Please design the front plate of a ride-on floor cleaner's welded frame. It closes the front below the deck and carries two towing points.
Measure from the floor, the centre line and the deck's front edge.
- Deck: 10 mm plate, top at 490 mm. Its front edge is straight for 190 mm each side of centre, then runs back at 12° to 420 mm.
- Corner rollers: 102 mm diameter, axes 445 mm off centre and 79 mm behind the edge, standing from 311 to 479 mm. At the corners they must meet walls first. The lug under each has its underside at 305 mm and is to rest on your part.
- Side plates: outer faces 483 mm off centre, starting 83 mm back, from 188 to 305 mm high there.
- Shackle lugs: in pairs, 302 mm off centre, 409 mm up, with a gusset to the deck behind. Each pair pulls 6 kN forward.
- Side brooms pass underneath; stay above 150 mm.

We need 120 a year.

The plate has to follow the deck's edge, wrap the lower corners and leave the rollers free. One strip of 6 mm S355 does all three: laser-cut, folded and welded in, then powder-coated with the frame.

It stands from 182 to 490 mm, so its top is flush with the deck and its lower edge is above the brooms. Two bends of 12° at 190 mm off centre follow the deck. Two more of about 25° at 443 mm bring the ends round to the side plates. All have an 8 mm inside radius.

Above 305 mm the ends are cut away from 402 mm outward. The rollers come through there, and the edge that is left carries their lugs. The shackle lugs are welded to flat faces, and the gussets take their pull on into the deck, so 6 mm is enough without a thicker pad. The top edge also has three shallow notches, 54 mm wide.

The model, in OpenSCAD:

```openscad
// Nose. x runs from the centre line and z up from the floor; y runs back from
// the plate's outer face, 6 mm ahead of the deck's front edge.

$fn = 96;
eps = 0.01;

PLATE = 6;
BEND = 8;  // inside radius
HALF = 483;
DECK = 490;
NOSE_X = 190;
NOSE_ANGLE = 12;
NOSE_Z = 182;
LUG_Z = 305;

function nose_y(x) = (abs(x) - NOSE_X) * tan(NOSE_ANGLE);

// The corner at depth t in the sheet, where its direction turns from angle a to b.
function inside(point, a, b, t = PLATE) =
    point + t / (1 + cos(b - a)) * [-sin(a) - sin(b), cos(a) + cos(b)];

// Arc of radius r about the bend's centre, from direction a to b.
function bend(point, a, b, r) =
    let (centre = inside(point, a, b, BEND + PLATE),
         steps = ceil($fn * abs(b - a) / 360))
    [for (i = [0 : steps])
        let (t = a + (b - a) * i / steps)
        centre + r * [sin(t), -cos(t)]];

// Left half of the folded plate
nose = [NOSE_X, 0];
knee = [443, nose_y(443)];
tip = [HALF, 84];
slope = NOSE_ANGLE;
flare = atan2(tip[1] - knee[1], tip[0] - knee[0]);
inner_tip = inside(tip, flare, flare);

module plate() {
    // The halves overlap by eps at the centre line
    translate([0, 0, NOSE_Z])
        linear_extrude(DECK - NOSE_Z)
            polygon(concat(
                [[-eps, 0]],
                bend(nose, 0, slope, BEND + PLATE),
                bend(knee, slope, flare, BEND + PLATE),
                [tip, inner_tip],
                bend(knee, flare, slope, BEND),
                bend(nose, slope, 0, BEND),
                [[-eps, PLATE]]
            ));
}

// Cuts that are square to the sloping facet
module facet() {
    translate([NOSE_X, 0, 0])
        rotate(NOSE_ANGLE)
            children();
}

module corner() {
    facet()
        translate([217, -5, LUG_Z])
            cube([330 - 217, 65, DECK - LUG_Z + eps]);
}

module notch() {
    facet()
        translate([88, -1, DECK - PLATE])
            cube([142 - 88, 8, PLATE + eps]);
}

module half() {
    difference() {
        plate();
        corner();
        notch();
    }
}

module middle_notch() {
    translate([-54 / 2, 3 - 8 / 2, DECK - PLATE])
        cube([54, 8, PLATE + eps]);
}

difference() {
    union() {
        half();
        mirror([1, 0, 0]) half();
    }
    middle_notch();
}
```
